When a drone is packed for the road, its arms are swung against the body and must stay there without tools or straps.

- The arm is a 40 mm round tube. Folded, it lies level and parallel to the body's flat, upright side, its axis 66.4 mm out.
- It arrives from outside, moving almost straight toward the body.
- The side has two M4 threads, 17 mm below the tube's axis and 30 mm apart along it.
- The user pushes the arm in and pulls it out by hand, several times a day for years, in cold and sun.
- The tube's coating must not be scratched.
- Four to an aircraft, 4,000 a year.

I use an open ring on a bracket, moulded in one piece, with its mouth facing outward. The bore is 39.6 mm, so it holds a 40 mm tube without rattle. The mouth is 33 mm, and each jaw has to give 3.5 mm as the tube goes through.

That movement picks the material. The jaws are 4.5 mm thick with 17 to 24 mm of free length, so they strain by some 4 to 8%, more than glass-filled nylon bears. Hard TPU, near 64 Shore D, takes it again and again and is kind to the coating. Lips 8 mm long, flared 28°, guide the tube in.

The ring is 20 mm wide. A strut runs back from each jaw to the foot, with a 3 mm web between them, so that the jaws flex and the bracket doesn't. The foot is 42 mm long and 4 mm thick, with two 4.5 mm holes. Push and pull force need a trial with first mouldings.

CAD program (build123d, mm):

```python
"""Arm clip. Drawn round the folded tube's axis, which is Z; the frame's side lies toward -X and Y is up. A strut backs each jaw."""

from math import copysign, cos, radians, sin, sqrt, tan
from build123d import *

DRAFT = 1
DEEP_DRAFT = 0.6  # tall ribs and walls
CLEAR = {3: 3.4, 4: 4.5, 5: 5.5, 6: 6.6}  # clearance holes, ISO 273
ROTOR_X = 630
ARM_L = 520
ARM_SWEEP = 25
SIDES = (1, -1)
ROOT_X = ROTOR_X - ARM_L * cos(radians(ARM_SWEEP))
SIDE_X = 135
ARM_D = 40
EYE_Y = 30
FOLDED_X = ROOT_X + EYE_Y * sin(radians(ARM_SWEEP)) + EYE_Y
CLIP_W = 20
CLIP_WALL = 4.5
CLIP_MOUTH = 33
CLIP_DROP = 17
CLIP_LIP, CLIP_FLARE = 8, 28  # length and angle of the lips that lead the tube in
CLIP_BASE, CLIP_FOOT, CLIP_SCREW_Y = (26, 42), 4, 15


def outline(points, plane=Plane.XY, radius=0):
    """A closed sketch through the points, its corners rounded."""
    with BuildSketch(plane) as sketch:
        Polygon(*anticlockwise(points), align=None)
        if radius:
            fillet(sketch.vertices(), radius)
    return sketch.sketch


def anticlockwise(points):
    points = list(points)
    area = sum(a[0] * b[1] - a[1] * b[0] for a, b in zip(points, points[1:] + points[:1]))
    return points if area > 0 else points[::-1]


def rectangle(x0, x1, y0, y1):
    return [(x0, y0), (x1, y0), (x1, y1), (x0, y1)]


def lean(length, angle=DRAFT):
    return length * tan(radians(angle))


def prism(points, root, tip, draft=0, radius=0, plane=Plane.XY):
    """A polygon extruded between two heights. It has its size at the tip and grows toward the root by the draft."""
    solid = Solid.extrude(outline(points, plane.offset(tip), radius).face(), plane.z_dir * (root - tip))
    sides = [face for face in solid.faces() if abs(face.normal_at().dot(plane.z_dir)) < 0.5]
    return solid.draft(sides, Plane(plane.offset(tip).origin, z_dir=plane.z_dir * (tip - root)), draft) if draft else solid


def pad(points, root, tip, draft=0, radius=0, plane=Plane.XY, pattern=(Location(),), mode=Mode.ADD):
    """Adds a prism at each place of the pattern."""
    solid = prism(points, root, tip, draft, radius, plane)
    add([place * solid for place in pattern], mode=mode)


def pocket(*sizes, **more):
    pad(*sizes, **more, mode=Mode.SUBTRACT)


def bosses(places, d, root, tip, draft=0, plane=Plane.XY, mode=Mode.ADD):
    """A round boss at each place, d across at its tip."""
    length, way = abs(tip - root), plane.z_dir * copysign(1, tip - root)
    feet = [Plane(plane.from_local_coords((x, y, root)), x_dir=plane.x_dir, z_dir=way) for x, y in places]
    add([Solid.make_cone(d / 2 + lean(length, draft), d / 2, length, foot) if draft else Solid.make_cylinder(d / 2, length, foot) for foot in feet], mode=mode)


def holes(places, d, root, tip, draft=0, plane=Plane.XY):
    bosses(places, d, root, tip, draft, plane, Mode.SUBTRACT)


MIDDLE = [(0, 0)]

r, wall, half = ARM_D / 2 - 0.2, SIDE_X - FOLDED_X, CLIP_W / 2
high, low = -CLIP_DROP + CLIP_BASE[0] / 2, -CLIP_DROP - CLIP_BASE[0] / 2
throat, flare = Vector(sqrt(r ** 2 - (CLIP_MOUTH / 2) ** 2) + 1, CLIP_MOUTH / 2), Vector(1, 0).rotate(Axis.Z, CLIP_FLARE)
with BuildPart() as part:
    pad([(wall + 2, high - 3.5), (-9, r - 1.5), (-9, r + 1.7), (wall + 2, high)], 0, half, DRAFT)
    pad([(wall + 2, low), (-4, -r - 3), (-4, -r + 0.5), (wall + 2, low + 3.5)], 0, half, DRAFT)
    pad([(wall + 2, low + 1), (-4, -r - 1), (-10, r), (wall + 2, high - 1)], 0, 1.5)
    bosses(MIDDLE, 2 * (r + CLIP_WALL), 0, half, DRAFT)
    lip = [throat + flare * along + Vector(0, 0, 1).cross(flare) * out for along, out in rectangle(0, CLIP_LIP, -1, CLIP_WALL - 0.5)]
    for s in SIDES:
        pad([(p.X, s * p.Y) for p in lip], 0, half, DRAFT)
    holes(MIDDLE, 2 * r, half, 0, DRAFT)
    mouth = [(0, CLIP_MOUTH / 2), *[tuple(throat + flare * along)[:2] for along in (0, r)]]
    pocket([*mouth, *[(x, -y) for x, y in reversed(mouth)]], half, 0, DRAFT)
    pad(rectangle(wall - 1, wall + CLIP_FOOT, low - 1, high + 1), 0, CLIP_BASE[1] / 2, DEEP_DRAFT)
    split(bisect_by=Plane.YZ.offset(wall))
    holes([(-CLIP_DROP, CLIP_SCREW_Y)], CLEAR[4], wall, wall + 6, plane=Plane.YZ)
    mirror(about=Plane.XY)

result = part.part
```
